- Handle on the lid of a pump box, used to carry the box when it is out of its lifter.
- Datum: the lid's top face. The lid is 2.5 mm thick, with two 11 mm holes 108 mm apart.
- On each hole stands a threaded M10 foot, 24 mm high and 20 mm across at its base. An M10 lock nut, 11.4 mm high, tightens from below.
- Pull: 300 N straight up.
- A gloved hand needs 40 mm under the grip.
- With the box in place, a crossbar passes 79 mm above the lid; the handle must slide under it.
- Handled daily, so bare wear must not rust. 300 a year.

Paint would wear off under gloves, so the bow is bare 304 rod. It is threaded at both ends while straight, then bent twice.

The M10 feet suggest 10 mm rod. Taken as a simple beam, 300 N × 108 / 4 is 8.1 N m, or 83 MPa, which 304 carries easily.

The grip's centreline is 50 mm above the lid. That leaves 45 mm for the hand and 24 mm under the crossbar. The corners bend at 15 mm on the centreline, so most of the grip stays straight. Each leg reaches 16 mm below the lid's top face: 2.5 mm of lid, 11.4 mm of nut and 2 mm to spare, so the nut's locking ring is fully engaged.

The part in CadQuery (millimetres):

```python
"""Carry bow. The lid's top face is at z = 0."""

import cadquery as cq

CARRY_SPAN, CARRY_H, CARRY_D, CARRY_R = 108, 50, 10, 15
CARRY_TAIL = 16

path = (
    cq.Workplane("XZ")
    .moveTo(-CARRY_SPAN / 2, -CARRY_TAIL)
    .lineTo(-CARRY_SPAN / 2, CARRY_H - CARRY_R)
    .tangentArcPoint((-CARRY_SPAN / 2 + CARRY_R, CARRY_H), relative=False)
    .lineTo(CARRY_SPAN / 2 - CARRY_R, CARRY_H)
    .tangentArcPoint((CARRY_SPAN / 2, CARRY_H - CARRY_R), relative=False)
    .lineTo(CARRY_SPAN / 2, -CARRY_TAIL)
    .wire()
)

bow = (
    cq.Workplane("XY", origin=(-CARRY_SPAN / 2, 0, -CARRY_TAIL))
    .circle(CARRY_D / 2)
    .sweep(path)
)

result = bow
```
